When a drone's laser scanner is off the aircraft, crews set it down on benches and tailgates. This part goes under the scanner and protects its painted underside.

Datum: the centre of the scanner's four lower M6 threads, which lie 76 mm apart across and 80 along. They are 10 mm deep.
- The underside is flat for 108 mm across, and runs from 55 mm in front of the datum to 60 behind.
- The scanner's window starts 66 mm in front. Nothing may reach under it.
- M6 x 10 button-head screws (head 3.3 mm high) and washers, 18 x 1.6 mm, are to be used. No metal may touch the bench.
- The payload weighs up to 5 kg.
- In flight the part adds to the mass and takes ground clearance, so keep it thin.
- 40 a year.

The scanner needs four feet at its own threads, joined so that they go on as one piece. I print it in ASA, flat on the face that meets the scanner. It needs no supports, and 40 a year don't pay for a mould.

A sheet 110 x 114 mm and 1.5 thick joins four pads of 35 x 35 mm. It overhangs the flat area by 1 mm at the sides and 2 mm in front, clear of the window. The middle is cut out to save mass.

Screw heads set the height. Floor, washer and head add up to 1.5 + 1.6 + 3.3 = 6.4 mm, but pads 6.5 high would not be enough: a 1.6 mm washer may be up to 1.8 thick, which makes 6.6 mm and would put the heads on the bench even with new pads. So the pads (GUARD_HIGH) are 7.5 mm high, not 6.5. That leaves 0.9 mm over the thickest washer for print error and wear, and costs 1 mm of ground clearance. Worn pads need replacing. Wells of 22 mm give the 18 mm washers room. The screws keep 6.9 mm of thread in the scanner.

The part in CadQuery (millimetres):

```python
"""Scanner guard. Four pads that the scanner stands on; z = 0 lies on the scanner's underside, and z points down from it."""

import cadquery as cq

GUARD_SCREWS = (76, 80)
GUARD_SIZE = (110, 114)
GUARD_HIGH = 7.5  # 0.9 more than floor, thickest washer (1.8) and screw head
GUARD_PAD = 35
GUARD_FLOOR = 1.5
CLEAR = {3: 3.4, 4: 4.5, 5: 5.5, 6: 6.6}


def rounded_plate(length, width, height, radius):
    return cq.Workplane("XY").rect(length, width).extrude(height).edges("|Z").fillet(radius)


window = rounded_plate(GUARD_SIZE[0] - 2 * GUARD_PAD - 8, GUARD_SIZE[1] - 30, GUARD_FLOOR, 4)
pad = rounded_plate(GUARD_PAD, GUARD_PAD, GUARD_HIGH, 2)

result = (
    rounded_plate(*GUARD_SIZE, GUARD_FLOOR, 2)
    .cut(window)
    .rarray(GUARD_SIZE[0] - GUARD_PAD, GUARD_SIZE[1] - GUARD_PAD, 2, 2)
    .eachpoint(lambda loc: pad.val().moved(loc), combine=True)
    .copyWorkplane(cq.Workplane("XY", origin=(0, 0, GUARD_HIGH)))
    .rarray(*GUARD_SCREWS, 2, 2)
    .cboreHole(CLEAR[6], 22, GUARD_HIGH - GUARD_FLOOR)
)
```
